A laser cutting head has a small drawer that carries the glass guarding its lenses. Dust must not creep in behind the drawer's face plate.

- The plate and the head's front are flat, 56 mm wide; the plate is 20 mm high.
- The drawer's slot in the head is 42 × 12 mm; its bevelled mouth widens to 44 × 14 mm at the front.
- The drawer's body, 31 × 11.8 mm, slides through the middle. A soft sealing ring under it hangs to 6.7 mm below the drawer's centre line and must not be torn off on the way in.
- Two M3 screws, 25 mm either side of the middle, pull the plate up to a 0.8 mm gap.
- The cutting gas is sealed elsewhere, so there is no pressure here.
- The drawer is opened often, and this part should stay usable. One per head, 100 heads a year.

With no pressure to hold, a flat frame of nitrile rubber is enough. It is 1 mm thick and is squeezed to the 0.8 mm gap.

Outside it matches the face plate, 56 × 20 mm, so no ledge collects dust. The opening is 42 × 13 mm with rounded corners. Its lower edge lies 6.5 mm from the middle, so the drawer's soft ring brushes it by only 0.2 mm when the frame is slipped over the drawer. The bands above and below are 3.5 mm wide, of which 3 mm bear on the head, outside the slot's mouth.

The screws pass through 3.4 mm holes in the end bands, with 2.3 mm of rubber left toward the opening. They also hold the frame in place, but only while the drawer is shut. Once they are undone the frame is loose and can drop off. The screws slide freely in its holes and cannot keep it on the drawer. So one side is self-adhesive and sticks to the back of the face plate, and the frame goes out and in with the drawer.

It is cut from self-adhesive sheet in one stroke with its opening and holes.

CAD program (CadQuery, mm):

```python
"""Drawer gasket."""

import cadquery as cq

CLEAR = {3: 3.4, 4: 4.5, 5: 5.5, 6: 6.6, 8: 9, 10: 11, 12: 13.5, 16: 18}
GASKET = 1
HEAD_SIDE = 56
DRAWER = (42, 12, 46)
DRAWER_CORNER = 5.5
DRAWER_SCREWS = 50
DRAWER_PLATE = (20, 5)
DRAWER_LEAD = 1

opening = (
    cq.Workplane("XY")
    .rect(DRAWER[0], DRAWER[1] + DRAWER_LEAD)
    .extrude(GASKET)
    .edges("|Z")
    .fillet(DRAWER_CORNER)
)

gasket = (
    cq.Workplane("XY")
    .rect(HEAD_SIDE, DRAWER_PLATE[0])
    .extrude(GASKET)
    .cut(opening)
    .faces(">Z")
    .workplane(origin=(0, 0, GASKET))
    .rarray(DRAWER_SCREWS, 1, 2, 1)
    .hole(CLEAR[3])
)

result = gasket
```
